- Job: in each joint of a snake robot a wire bundle bends and twists through ±90°. Stop that pull and twist before it reaches the solder joints on a small board.
- Place: an 11 mm wide channel in the back of a servo. A disc that turns with the joint closes it 7.9 mm above its floor; the disc's play lets it come as near as 7.5 mm. Along the wires there is 5 mm of room before their bend begins.
- Wires: six cores of 1.25 mm (1.3 mm at most), in two rows of three, with a flat pair 1 mm thick beside them. The bundle's centre runs 2.3 mm above the channel's floor.
- The insulation is hard and thin, and must not be cut or crushed.
- The wires already carry their board and plug when this part goes on.
- Dry, up to 65 °C beside the servo.
- 72 a year.

The wires come with their ends made up, so the part has to open sideways. It is a plate of 2 mm NBR with a window for the bundle and a slit from the window to the edge on the channel's floor. It opens, goes over the wires, and is pushed into the channel.

The plate is 11.2 mm wide for an 11 mm channel, so the walls squeeze it shut. The bundle measures 3 × 1.3 + 1 = 4.9 mm by 2.6 mm; with the slit squeezed shut, the window is 4.6 × 2.3 mm. The rubber gives way by that difference, and the hard insulation keeps its wall. A metal or printed clip would press on single cores.

Its height of 7.5 mm, as cut, leaves 0.4 mm to the turning disc, and none when the disc is pushed fully in. That is too high, for walls and wires squeeze the rubber upward. Its section is 11.2 × 7.5 − 4.8 × 2.3 − 0.2 × 1.15 = 72.7 mm², but up to 7.5 mm the channel has only 11 × 7.5 − 4.9 × 2.6 = 69.8 mm² for it; the rest can raise it by 2.9 / 11 = 0.3 mm, and the disc, pushed in, rubs on it. The plate must be cut 7 mm high: it then stays 0.2 mm clear even so. Laser cutting from sheet needs no tool and makes outline, window and slit in one pass. A drop of glue on the floor holds it in place.

The part in CadQuery (millimetres):

```python
"""Lead clamp. Soft and slit: it opens to go over the lead, and the servo's channel squeezes it shut. Pull and twist stop here, short of the solder joints.
Drawn upside down: the channel's floor is at y = -8.5, and the disc's nearest place at y = -16."""

import cadquery as cq

BODY_R = 28
DISC_T = 2.8
DISC_SPAN = 38
IDLER_IN = 0.4
DISC_Z = (DISC_SPAN + IDLER_IN) / 2
DISC_SEAT_Z = DISC_Z - DISC_T - IDLER_IN
BAY_Z = -8.5
CHANNEL_W = 11
CORE_COPPER, PAIR_COPPER, INSULATION = 0.75, 0.5, 0.25
CORE_D, PAIR_D = CORE_COPPER + 2 * INSULATION, PAIR_COPPER + 2 * INSULATION
CORE_PITCH = CORE_D + 0.05  # the thickest that the wire comes
LEAD_Z = -10.8
GRIP_T = 2
GRIP_TIGHT = 0.2
GRIP_GIVE = 0.15
GRIP_WINDOW = (3 * CORE_PITCH + PAIR_D + GRIP_TIGHT - 2 * GRIP_GIVE, 2 * CORE_PITCH - 2 * GRIP_GIVE)
FAR = 4 * BODY_R  # longer than any piece of the robot, for cuts that go right through

clamp = (
    cq.Workplane("XY", origin=(0, -DISC_SEAT_Z, 0))
    .box(CHANNEL_W + GRIP_TIGHT, DISC_SEAT_Z + BAY_Z, GRIP_T, centered=(True, False, False))
    .edges("|Z")
    .fillet(CORE_D / 2)
)
window = (
    cq.Workplane("XY", origin=(0, LEAD_Z, 0))
    .rect(*GRIP_WINDOW)
    .extrude(GRIP_T)
    .edges("|Z")
    .fillet(CORE_D / 2)
)
slit = cq.Workplane("XY", origin=(0, LEAD_Z, 0)).box(GRIP_TIGHT, FAR, GRIP_T, centered=(True, False, False))

result = clamp.cut(window).cut(slit)
```
